The movable front of a round floor robot: it feels furniture and works two switches. Datum: robot's centre on the floor, x rearward, z up, mm.

- Body: radius 160, height 76; its side walls start at x = 0.5.
- Travel: 4, rearward. Knock: 2.7 kg at 0.27 m/s, possibly on one side.
- Chassis kerb to ride on: top z = 24, outer radius 150.5 about x = 3.
- Deck: radius 151, top z = 74. Lid on it: radius 146.
- Two springs, bore 5.2, front ends at x = -151, y = ±33, z = 31.5.
- Two rubber buffers, 10 across, faces at x = -137, y = ±48, z = 31.5; they may be squeezed by 1.
- Chassis stops: two upright ribs beside each buffer, 6.6 either side of its middle, front edges at x = -136.
- Switch levers at x = -114, y = ±100, z = 65.9.
- Dark sensor window ahead of x = -30, z = 37 to 59. Five wall sensors look out through it, at 0°, 22° and 58° either side of the front.
- Guide strip below: top z = 17.8, six screws on radius 154.6, 8°, 30° and 56° either side of the front.
- Sills of 15 pass under the front.
- 100,000 a year.

The bumper continues the body's skin, so it is one ABS moulding with a 2.2 mm wall. It ends at x = -7.5, which leaves 8 mm to the side walls, twice the travel. A thin lip covers the deck's edge. Its inner radius of 150.5 mm stays 0.5 mm clear of the lid when the bumper is pushed home.

Six tongues ride 0.2 mm above the kerb. Spigots with tapered tips grip the springs. Ribbed strikers stand 3 mm ahead of the buffers, so the last 1 mm of travel is cushioned. The knock carries ½ x 2.7 x 0.27² = 0.1 J. The striker's ribs meet the buffer over about 25 mm². Rubber squeezed by a quarter presses back with about 2 MPa, so one buffer ends near 50 N and takes ½ x 50 x 0.001 = 0.025 J, a quarter of the knock. The striker's outer ribs carry the rest to the chassis's stops, over 2 x 1.6 x 7.6 = 24 mm². ABS yields near 40 MPa, here 960 N. The remaining 0.075 J reaches that only if skin and stops give less than 2 x 0.075 / 960 = 0.16 mm, and together they give more.

The lower edge rises to 16 mm in front for sills. The window's opening narrows toward its ends, so a knock wedges the window into its seat, with posts behind it. Slides form the inside above the tongues and the window's seat.

CAD program (build123d, mm):

```python
"""Bumper."""

import math
from build123d import *

WALL = 2
DRAFT, DEEP_DRAFT = 1, 0.6
PLAY = 0.2  # between moulded pieces that move
SMALL_PILOT = 1.7
SMALL_BOSS = 5
GRIP = 0.08  # by which the spigots are thicker than the springs' bore
SIDES = (-1, 1)
R = 160
HEIGHT, FLOOR_Z = 76, 11
DECK = HEIGHT - WALL
R_TOP = R - 0.7  # the side wall leans in by its draft
R_IN, R_IN_TOP = R - 2.2, R_TOP - 2.2
RIM_IN = 150.5
RIM_ROUND = 3.5
BUMPER_X = -7.5
BUMPER_TRAVEL = 4
WINDOW_Z = (37, 59)
WINDOW_X = -30
MULLIONS = [s * y for y in (17, 40, 85) for s in SIDES]  # behind the window, between the wall sensors
NOSE_R, NOSE_SHIFT, KERB = 150.5, 3, 24
CHIN_Z = 18
BUMPER_BOSSES, BUMPER_TONGUES = ([180 + s * a for a in bearings for s in SIDES] for bearings in ((8, 30, 56), (8, 56, 80)))
BUMPER_BOSS_R, BUMPER_BOSS_Z = 154.6, KERB + PLAY + WALL
BUMPER_Z, SKIRT_X = FLOOR_Z - PLAY, (-110, -80)  # between these, the lower edge rises to the strip
STRIP_Z = (16, CHIN_Z - PLAY)
BUMPER_SPRING = dict(wire=0.4, outer=6, active_coils=14, free_length=26, fitted_length=17)
BUMPER_SPRING_AT = (-151, 33, 31.5)
BUFFER_AT = (-133, 48, 31.5)
BUFFER_H = 4
BUFFER_SQUEEZE = 1
PUSHER_AT, BUMP_SWITCH_Z = (-114, 100), 63
SWITCH_SIZE = (12.8, 6.5, 5.8)


def polar(r, degrees, x=0, y=0):
    return x + r * math.cos(math.radians(degrees)), y + r * math.sin(math.radians(degrees))


def disc(d, x=0, y=0):
    return Face(Wire.make_circle(d / 2, Plane((x, y, 0))))


def discs(d, spots):
    return Sketch([disc(d, *spot) for spot in spots])


def outline(*corners):
    """A polygon; a third number rounds that corner."""
    turn = sum(a[0] * b[1] - a[1] * b[0] for a, b in zip(corners, corners[1:] + corners[:1]))
    face = Face(Wire.make_polygon([c[:2] for c in corners[:: 1 if turn > 0 else -1]]))
    for x, y, r in (c for c in corners if len(c) > 2 and c[2]):
        face = face.fillet_2d(r, [face.vertices().sort_by_distance((x, y, 0))[0]])
    return face


def rect(x0, x1, y0, y1, r=0):
    return outline((x0, y0, r), (x1, y0, r), (x1, y1, r), (x0, y1, r))


def square(w, h, x=0, y=0, r=0):
    return rect(x - w / 2, x + w / 2, y - h / 2, y + h / 2, r)


def prism(sketch, z0, z1, draft=DRAFT, on=Plane.XY):
    """The sketch drawn from z0 to z1, full size at z0 and narrowing by the draft."""
    solids = []
    for face in sketch.faces():
        solid = Solid.extrude(face.moved(Pos(0, 0, z0)), (0, 0, z1 - z0))
        if draft:
            flanks = [f for f in solid.faces() if abs(f.normal_at().Z) < 0.5]
            solid = solid.draft(flanks, Plane((0, 0, z0), z_dir=(0, 0, z1 - z0)), draft)
        solids.append(solid.moved(on.location))
    return Part(solids)


def across(profile, y0, y1, draft=0):
    """A side profile (x, z) drawn from y0 to y1."""
    return prism(profile, -y0, -y1, draft, Plane.XZ)


def along(profile, x0, x1, draft=DRAFT):
    """An end profile (y, z) drawn from x0 to x1."""
    return prism(profile, x0, x1, draft, Plane.YZ)


def turned(*corners):
    """A profile (r, z) revolved about z."""
    return Solid.revolve(outline(*corners).moved(Plane.XZ.location), 360, Axis.Z)


def pocket(sketch, z0, z1, draft=DRAFT):
    add(prism(sketch, z0, z1, draft).solids(), mode=Mode.SUBTRACT)


def pilots(d, spots, mouth, end):
    """Deep cored holes for screws: drafted, and of this size 4 below the mouth."""
    pocket(discs(d + 0.08, spots), mouth, end, DEEP_DRAFT)


def remove(*solids):
    add([s for solid in solids for s in solid.solids()], mode=Mode.SUBTRACT)


def body_skin(bottom=FLOOR_Z):
    return turned((0, bottom), (R, bottom), (R_TOP, HEIGHT, RIM_ROUND), (0, HEIGHT))


def window_plug(gap=0):
    """The bumper's window opening; it narrows toward its ends, so that a knock wedges the window into its seat."""
    return along(rect(-R - 9, R + 9, WINDOW_Z[0] + gap, WINDOW_Z[1] - gap), -R - 1, WINDOW_X - gap, DEEP_DRAFT) - bumper_room(gap)


def bumper_room(by=0):
    return turned((0, BUMPER_Z - 1), (R_IN + by, BUMPER_Z - 1), (R_IN_TOP + by, DECK + 0.1, 1), (RIM_IN, HEIGHT - 1), (RIM_IN + 0.5, HEIGHT + 1), (0, HEIGHT + 1))


def bumper_screws():
    return [polar(BUMPER_BOSS_R, a) for a in BUMPER_BOSSES]


def bumper_chin():
    """What the bumper gives up in front, so that a sill passes under it."""
    (ahead, behind), low = SKIRT_X, BUMPER_Z - 1
    return across(outline((-2 * R, low), (behind, low), (behind, BUMPER_Z), (ahead, STRIP_Z[0]), (-2 * R, STRIP_Z[0])), -2 * R, 2 * R)


x, y, z = BUMPER_SPRING_AT
anvil_x, anvil_y, anvil_z = BUFFER_AT
striker = anvil_x - BUFFER_H + BUFFER_SQUEEZE - BUMPER_TRAVEL
bore = BUMPER_SPRING["outer"] - 2 * BUMPER_SPRING["wire"]
with BuildPart() as bumper:
    add(body_skin(BUMPER_Z))
    remove(bumper_room(), prism(rect(BUMPER_X, R + 9, -R - 9, R + 9), 0, HEIGHT + 1, 0), bumper_chin())
    inner = []  # bosses, tongues that ride on the chassis's kerb, spigots that grip the springs, strikers and switch pushers
    for bearing, (bx, by) in zip(BUMPER_BOSSES, bumper_screws()):
        web = Rot(0, 0, bearing) * rect(BUMPER_BOSS_R, R_IN + 1, -1, 1)
        inner += prism(disc(SMALL_BOSS + PLAY, bx, by) + web, BUMPER_BOSS_Z, STRIP_Z[1]).solids()
    for bearing in BUMPER_TONGUES:
        tongue = Rot(0, 0, bearing) * rect(math.hypot(*polar(NOSE_R, bearing, NOSE_SHIFT)) - 2.5, R_IN + 1, -3, 3)
        inner += prism(tongue, BUMPER_BOSS_Z, KERB + PLAY).solids()
    for side in SIDES:
        inner += along(disc(7.4, side * y, z), -R, x).solids()
        inner += along(disc(bore + GRIP, side * y, z), x, x + 2.5, 0).solids()
        inner += along(disc(bore + GRIP, side * y, z), x + 2.5, x + 5, 10).solids()
        grid = square(13.2, 2, side * anvil_y, anvil_z) + [square(2, 8, side * anvil_y + offset, anvil_z) for offset in (-6.6, 0, 6.6)]
        inner += along(grid, -R, striker, DEEP_DRAFT).solids()
        inner += along(square(6, WALL + 0.2, side * PUSHER_AT[1], BUMP_SWITCH_Z + SWITCH_SIZE[2] / 2), PUSHER_AT[0] - 13, PUSHER_AT[0]).solids()
    within = turned((0, BUMPER_Z), (R_IN + 0.6, BUMPER_Z), (R_IN_TOP + 0.6, DECK), (0, DECK))
    for y_post in MULLIONS:
        post = along(rect(y_post - 3, y_post + 3, WINDOW_Z[0] - 3, WINDOW_Z[1] + 3), -R, WINDOW_X)
        inner += (post - prism(disc(2 * (R_IN - WALL)), 0, HEIGHT, 0)).solids()
    add([solid & within for solid in inner])
    remove(window_plug(), along(discs(3, [(s * y, z) for s in SIDES]), x + 5, x - 2.5, DEEP_DRAFT))
    pilots(SMALL_PILOT, bumper_screws(), STRIP_Z[1], STRIP_Z[1] + 6.5)

result = bumper.part
```
